- Hand lever that turns a small eccentric shaft by 170° to free a carriage.
- Datum: shaft axis, seen from outside. Angles run anticlockwise from the direction in which the shaft's flat faces when shut.
- Shaft: 9.96 mm, standing 8.6 mm out of its boss; a flat 4.2 mm from the axis runs along the outer 8 mm.
- A wave washer fills the 0.6 mm between boss and lever.
- Stops: two 4 mm pins on a 13 mm radius, at 205° and 345°, standing 6 mm out of the boss. The lever starts at 180° and turns clockwise to 10°.
- Turning takes about 1.4 N m. A hand may push with 100 N, also against a stop.
- Free swing radius: 45 mm.
- Used with gloves, near water and spatter.
- Yearly need: 12.

At 1.4 N m, a hand pushing 34.5 mm from the axis needs about 40 N. The arm therefore reaches 38 mm, inside the 45 mm of free radius.

The lever is milled from stainless 303, 8 mm thick to match the shaft's flat. An 18 mm boss leaves 4 mm of wall round the reamed 10 mm bore. An M4 set screw opposite the arm bears on the flat and so sets the lever's angle. The round bore slides on at any angle, so the screw must be lined up with the flat before it is tightened.

The arm is 7 mm wide, which puts its sides against the pins at exactly the two end angles. The stops act on the lever itself, so a hard push doesn't go through the set screw. Bending at the pin is 100 × 22.7 / (8 × 7² / 6) = 35 MPa, which is low for this steel. Fillets of 3.5 mm join arm and boss and stay clear of the pins.

The part in FreeCAD (millimetres):

```python
"""Clutch lever, drawn with its arm along +x, which is the brief's 180 degrees when shut; z = 0 faces the boss."""

import math
import FreeCAD as App
import Part
from FreeCAD import Vector

PX, MZ = Vector(1, 0, 0), Vector(0, 0, -1)
LEAD_IN = 0.5
LEVER_L = 38
LEVER_W = 7
LEVER_T = 8
BOSS_R = 9
FILLET_R = 3.5


def tapped(point, along, thread, depth):
    return Part.makeCylinder(thread / 2, depth, point, along)


def bored(point, along, d, depth):
    """A reamed or bored H7 seat with a lead-in."""
    lead_in = Part.makeCone(d / 2 + LEAD_IN, d / 2, LEAD_IN, point, along)
    bore = Part.makeCylinder(d / 2, depth - LEAD_IN, point + along * LEAD_IN, along)
    return lead_in.fuse(bore)


def flipped(p):
    return Vector(p.x, -p.y, p.z)


# Fillets between the boss and the arm touch both of them
half_w = LEVER_W / 2
fillet_y = half_w + FILLET_R
fillet_x = math.sqrt((BOSS_R + FILLET_R) ** 2 - fillet_y ** 2)
angle = math.atan2(fillet_y, fillet_x)
middle = (angle + math.pi + 1.5 * math.pi) / 2

on_boss = Vector(BOSS_R * math.cos(angle), BOSS_R * math.sin(angle), 0)
on_fillet = Vector(fillet_x + FILLET_R * math.cos(middle), fillet_y + FILLET_R * math.sin(middle), 0)
on_arm = Vector(fillet_x, half_w, 0)
arm_end = Vector(LEVER_L - half_w, half_w, 0)

outline = Part.Wire([
    Part.Arc(on_boss, Vector(-BOSS_R, 0, 0), flipped(on_boss)).toShape(),
    Part.Arc(flipped(on_boss), flipped(on_fillet), flipped(on_arm)).toShape(),
    Part.LineSegment(flipped(on_arm), flipped(arm_end)).toShape(),
    Part.Arc(flipped(arm_end), Vector(LEVER_L, 0, 0), arm_end).toShape(),
    Part.LineSegment(arm_end, on_arm).toShape(),
    Part.Arc(on_arm, on_fillet, on_boss).toShape(),
])
lever = Part.Face(outline).extrude(Vector(0, 0, LEVER_T))
lever = lever.cut(bored(Vector(0, 0, LEVER_T), MZ, 10, LEVER_T))
lever = lever.cut(tapped(Vector(-9, 0, LEVER_T / 2), PX, 4, 5))

result = lever.removeSplitter()
Part.show(result)
```
